A walking aid's wearer turns a small knob to set how hard a spring is compressed. This piece links knob and spring seat; 40,000 are needed a year.

X runs outward from the floor of the seat's cup, at the middle setting.
- Cup: a hollow of 3 mm radius in glass-filled nylon, 4.3 mm across. The seat does not turn.
- Thread: a fixed M4 nut, X 9.5 to 12.7. The plastic box round it begins at X 8.2.
- Knob: moulded ABS, X 37.4 to 46.9, round the outer end, with a neck inward to X 25.4. It must not slip round or pull off.
- Housing: the neck passes through its end wall, whose outer face is at X 36.0.
- Travel: 1.4 mm inward and 1.75 mm outward. It must stop there and never come out, and the outward stop has to be fitted after the piece is screwed in.
- Thrust: up to 305 N. It is turned by finger, in grease.

The screw only pushes, so mild steel is enough: headed from wire, the M4 thread rolled, then zinc plated.

It measures 40.4 mm under the head. The tip has a 2.5 mm radius and sits in the 3 mm cup, so it touches near its centre and the friction has almost no lever. That keeps the knob light to turn.

The thread runs for 21 mm from near the tip, enough for the nut over the whole travel. Above it the shank stays at 3.5 mm.

The head is a hexagon, 5.5 mm across flats and 3 mm high. The knob is moulded round it, so it can neither turn nor pull off.

A groove 2.3 mm across, turned 5.8 mm from the tip, takes an E-clip once the screw is through the nut. After 1.75 mm outward the clip meets the nut's box. After 1.4 mm inward the knob meets the housing's end. At the groove 305 N gives 305 / 4.2 = 73 MPa.

CAD program (build123d, mm):

```python
"""Preload screw. M4, with a round tip and a groove for the clip that keeps it in.

Origin under the head, Z outward; the tip, at Z -40.4, stands at the brief's X 0.
The places named _X are counted from the hip pivot, 68 inward of the brief's X 0.
"""

from build123d import *

POD_RIM = [(104, 8), (82, 19), (60, 29), (40, 37), (20, 43), (-4, 45), (-26, 42), (-42, 31), (-48, 13), (-47, -4),
           (-37, -18), (-25, -30), (-10, -39), (8, -41), (25, -36), (42, -27), (60, -18), (82, -14), (104, -8)]
TAIL_X = POD_RIM[0][0]
CAM_R = 12
ROLLER_D = 13
SLIDER_L = 9.5
SPRING_FITTED = 41
SEAT_X = CAM_R + ROLLER_D / 2 + SLIDER_L + SPRING_FITTED
SEAT_POCKET = 1
NUT_X = 77.5
NUT_WALL = 1.3
PRELOAD_D, PRELOAD_PITCH, PRELOAD_THREAD, PRELOAD_TIP_R, PRELOAD_HEAD = 4, 0.7, 22, 2.5, (5.5, 3)
TURNS_OUT, TURNS_IN = 2.5, 2  # from the middle setting, at six clicks a turn
STOP_CLIP_GROOVE = 2.3
STOP_CLIP_T = 0.6
KNOB_SKIRT = 3


def turned(*profile):
    """A solid of revolution about Z from (r, z) corners."""
    with BuildPart() as part:
        with BuildSketch(Plane.XZ):
            Polygon(*profile, align=None)
        revolve(axis=Axis.Z)
    return part.part


def domed(r, radius, z, *rest):
    """A solid of revolution whose lower end, at z, is a dome of that radius out to r; the rest are (r, z) corners."""
    rim = (r, z + radius - (radius ** 2 - r ** 2) ** 0.5)
    with BuildPart() as part:
        with BuildSketch(Plane.XZ):
            with BuildLine():
                RadiusArc((0, z), rim, -radius)
                Polyline(rim, *rest, (0, z))
            make_face()
        revolve(axis=Axis.Z)
    return part.part


KNOB_X = TAIL_X + TURNS_IN * PRELOAD_PITCH + KNOB_SKIRT  # turned right in, the knob meets the housing's end, TAIL_X
PRELOAD_L = KNOB_X - SEAT_X + SEAT_POCKET
STOP_CLIP_Z = NUT_X - NUT_WALL - 0.05 - TURNS_OUT * PRELOAD_PITCH - STOP_CLIP_T - KNOB_X  # turned right out, the clip meets the nut box


def preload_blank(thread=PRELOAD_D - 0.65 * PRELOAD_PITCH):
    """The screw as headed, or with its thread rolled up to that diameter. Origin under the head."""
    shank, end = (PRELOAD_D - 0.65 * PRELOAD_PITCH) / 2, PRELOAD_THREAD - PRELOAD_L
    rolled = [(thread / 2, 1 - PRELOAD_L), (thread / 2, end), (shank, end)] if thread > 2 * shank else []
    stem = domed(shank, PRELOAD_TIP_R, -PRELOAD_L, *rolled, (shank, 0), (0, 0))
    with BuildPart() as part:
        with BuildSketch():
            RegularPolygon(PRELOAD_HEAD[0] / 2, 6, major_radius=False)
        extrude(amount=PRELOAD_HEAD[1])
        add(stem)
    return part.part


def ring(bore, outside, height):
    return turned((bore / 2, 0), (outside / 2, 0), (outside / 2, height), (bore / 2, height))


blank, groove = preload_blank(PRELOAD_D), ring(STOP_CLIP_GROOVE, 2 * PRELOAD_D, STOP_CLIP_T + 0.05)
with BuildPart() as part:
    add(blank)
    with Locations((0, 0, STOP_CLIP_Z)):
        add(groove, mode=Mode.SUBTRACT)

result = part.part
```
